Three spur gears run in grease in the left arm of a robot's wrist fork, and their room needs a lid that keeps grease in and dust out. The arm's machined face is flat. From the first gear's axis it reaches 58 mm back, with a round end, and 156 mm forward, and it widens from ±54 to ±72 mm. M5 threads, 10 mm deep, are at (-50, 0), (0, ±50), (70, ±50) and (135, ±42). A 1 mm rubber gasket lies between. The highest screw head inside ends 2.5 mm below the face. The lid carries no load but moves with the wrist, so it should be light. 3,000 a year.

Nothing inside rises above the joint face, so a flat plate will do and no pressing or casting is needed. It is laser-cut from 5052 aluminium, tumbled to take off the sharp edges, and powder-coated.

The thickness is 4 mm. The plate has to press the gasket evenly between screws that are up to 84 mm apart, across the front end. In aluminium this weighs about 0.25 kg; steel would weigh nearly three times as much at the end of the arm.

The outline follows the arm's face but stays inside it: 1 mm at the round end, 2 mm at the front and up to 16 mm at the front corners. No edge stands out to catch a cable. Seven 5.5 mm holes take M5 x 12 screws, which reach 7 mm into their threads.

The part in build123d (millimetres):

```python
"""Side cover."""

from collections import namedtuple
from math import radians, sin, tan
from build123d import *

Seat = namedtuple("Seat", "name d z top core at lead", defaults=[0, (0, 0), 0])  # round, from top down to z, about a cored hole
Pad = namedtuple("Pad", "name x0 y0 x1 y1 z")  # a faced rectangle
Rim = namedtuple("Rim", "name corners z size")  # the broken edge round a face
Holes = namedtuple("Holes", "kind spots z d depth drill drill_depth")
Plate = namedtuple("Plate", "t corners holes")
clearances = {3: 3.4, 4: 4.5, 5: 5.5, 6: 6.6, 8: 9, 10: 11, 12: 13.5, 16: 17.5, 20: 22}


def grid(xs, ys):
    return tuple((x, y) for x in xs for y in ys)


def oblong(x0, y0, x1, y1, r=0):
    return [(x0, y0, r), (x1, y0, r), (x1, y1, r), (x0, y1, r)]


def mirrored(corners):
    return [(x, -y, *r) for x, y, *r in corners]


def drilled(spots, z, d, depth):
    return Holes("drill", spots, z, d, depth, d, depth)


def cleared(spots, z, screw, depth):
    return drilled(spots, z, clearances[screw], depth)


stock = 3
fork_front = 158
side_screws = ((-50, 0), *grid((0,), (-50, 50)), *grid((70,), (-50, 50)), *grid((135,), (-42, 42)))
side_cover = Plate(4, [(-57, -54, 53), (fork_front - 4, -62, 20), (fork_front - 4, 62, 20), (-57, 54, 53)], [cleared(side_screws, 4, 5, 4)])


def outline(corners):
    """A face through the corners, each rounded by its radius."""
    if sum(a[0] * b[1] - a[1] * b[0] for a, b in zip(corners, [*corners[1:], corners[0]])) < 0:
        corners = corners[::-1]
    points, runs = [Vector(c[0], c[1]) for c in corners], []
    for k, (p, corner) in enumerate(zip(points, corners)):
        a, b = (points[k - 1] - p).normalized(), (points[(k + 1) % len(points)] - p).normalized()
        r, half = corner[2] if len(corner) > 2 else 0, radians(a.get_angle(b)) / 2
        runs.append([p + a * r / tan(half), p + (a + b).normalized() * (r / sin(half) - r), p + b * r / tan(half)] if r else [p])
    edges = []
    for run, following in zip(runs, runs[1:] + runs[:1]):
        if len(run) > 1:
            edges.append(Edge.make_three_point_arc(*run))
        if (run[-1] - following[0]).length > 1e-6:
            edges.append(Edge.make_line(run[-1], following[0]))
    if all(e.geom_type == GeomType.CIRCLE for e in edges):
        edges = [Edge.make_circle(edges[0].radius, Plane(edges[0].arc_center))]
    return Face(Wire(edges))


def slab(plane, corners, z0, z1, taper=0, mode=Mode.ADD):
    """Extrudes the outline from z0 to z1 of the plane; it narrows on the way by the taper."""
    start = Plane(plane.offset(z0).origin, x_dir=plane.x_dir, z_dir=plane.z_dir * (z1 - z0))
    return extrude(start * outline(corners if z1 > z0 else mirrored(corners)), abs(z1 - z0), taper=taper, mode=mode)


def turned(plane, corners, mode=Mode.ADD):
    """Revolves the (r, z) outline about the plane's normal."""
    return revolve(plane * (Plane.XZ * outline(corners)), Axis(plane.origin, plane.z_dir), mode=mode)


def holes(plane, *groups):
    for h in groups:
        point = 0 if h.kind == "counterbore" else 0.3 * h.drill
        step = [(h.d / 2, -h.depth), (h.drill / 2, -h.depth)] if h.kind == "tap" and h.drill_depth > h.depth else []
        line = [(0, 1), (h.d / 2, 1), *step, (h.drill / 2 if step else h.d / 2, -h.drill_depth), (0, -h.drill_depth - point)]
        tool = Solid.revolve(Plane.XZ * outline(line), 360, Axis.Z)
        add([plane * Pos(x, y, h.z) * tool for x, y in h.spots], mode=Mode.SUBTRACT, clean=False)


def break_edge(plane, edge):
    """A chamfer of 45 degrees that runs out 0.5 beyond the outline."""
    foot, height = Face(outline(edge.corners).outer_wire().offset_2d(0.5)), edge.size + 0.5
    tool = Solid.extrude(foot, (0, 0, height + 0.5)) - Solid.extrude_taper(foot, (0, 0, height + 0.5), 45)
    add(plane * Pos(0, 0, edge.z - height) * tool, mode=Mode.SUBTRACT)


def machine(*sides):
    for side in sides:
        for cut in side.cuts:
            if isinstance(cut, Pad):
                slab(side.plane, oblong(*cut[1:5], 10), cut.z, cut.z + 2 * stock, mode=Mode.SUBTRACT)
            elif isinstance(cut, Seat):
                r, lead = cut.d / 2, cut.lead
                mouth = [(r, cut.top - lead), (r + lead, cut.top)] if lead else [(r, cut.top)]
                turned(Plane(side.plane.location * Pos(*cut.at)), [(0, cut.z), (r, cut.z), *mouth, (0, cut.top)], Mode.SUBTRACT)
            elif isinstance(cut, Rim):
                break_edge(side.plane, cut)
            else:
                holes(side.plane, cut)


def flat_piece(plate, *sides):
    with BuildPart() as part:
        slab(Plane.XY, plate.corners, 0, plate.t)
        holes(Plane.XY, *plate.holes)
        machine(*sides)
    return part.part


result = flat_piece(side_cover)
```
